- A threaded point for an M24 eye bolt, welded into a vehicle frame. One part is to serve both lifting and towing.
- Lifting place: a 42 mm hole in a 20 mm deck. Nothing may stand above the deck. Below is a box 80 mm wide, with the hole over its middle.
- Towing place: a 42 mm hole in a 10 mm upright plate; it may stand up to 15 mm proud outside.
- Lifting load: 3.2 t on four points. Count on two of them carrying it all, 16 kN each, straight up.
- Towing load: 6.5 kN.
- The eye bolt's collar needs a flat seat.
- 96 a year.

The weld shouldn't be the only thing between the crane and the vehicle. I therefore give the boss a 60 mm flange that sits behind the plate and bears on it when pulled. In a 54 mm hole, the ring between flange and hole is 537 mm², so 16 kN presses on it with 30 MPa, less than a tenth of what S355 yields at. The flange also fits the 80 mm box with 10 mm to spare on each side.

The neck is 52 mm in diameter and 20 mm long: flush with the deck, and 10 mm proud of the thinner towing plate. That lets one part do both jobs. Its end face seats the eye bolt's collar: inside the chamfer it is flat over 50 mm, as wide as the collar of a DIN 580 M24 eye bolt. A 40 mm neck would suit the 42 mm holes, but it is flat over only 38 mm, and the collar overhangs it by 6 mm all round. I therefore ask the designers of the deck and the towing plate to open their holes from 42 to 54 mm; the boss doesn't go in otherwise. The flange is no wider than 60 mm, as its weld needs the room beside it in the box.

Total height is 36 mm, which gives the M24 thread 1.5 diameters. The thread goes right through, which makes it easy to tap. In the deck, water can then drip into the box below while no eye bolt is fitted.

It is turned and tapped from S355 bar, which welds readily to the frame. Both ends have 1 mm chamfers.

The part in build123d (millimetres):

```python
"""Lifting boss. Its flange bears behind the deck or the end plate; the eye bolt's collar seats on its neck."""

from build123d import *

DECK_T = 20
LIFT_D = 60
LIFT_NECK = 52  # inside its chamfer, as wide as the eye bolt's collar
LIFT_H = 36
LIFT_THREAD = 24
EDGE = 1
UP = (Align.CENTER, Align.CENTER, Align.MIN)

with BuildPart() as boss:
    Cylinder(LIFT_D / 2, LIFT_H - DECK_T, align=UP)
    Cylinder(LIFT_NECK / 2, LIFT_H, align=UP)
    ends = boss.edges().filter_by(GeomType.CIRCLE).sort_by(Axis.Z)
    chamfer([ends[0], ends[-1]], EDGE)
    Hole(LIFT_THREAD / 2)

result = boss.part
```
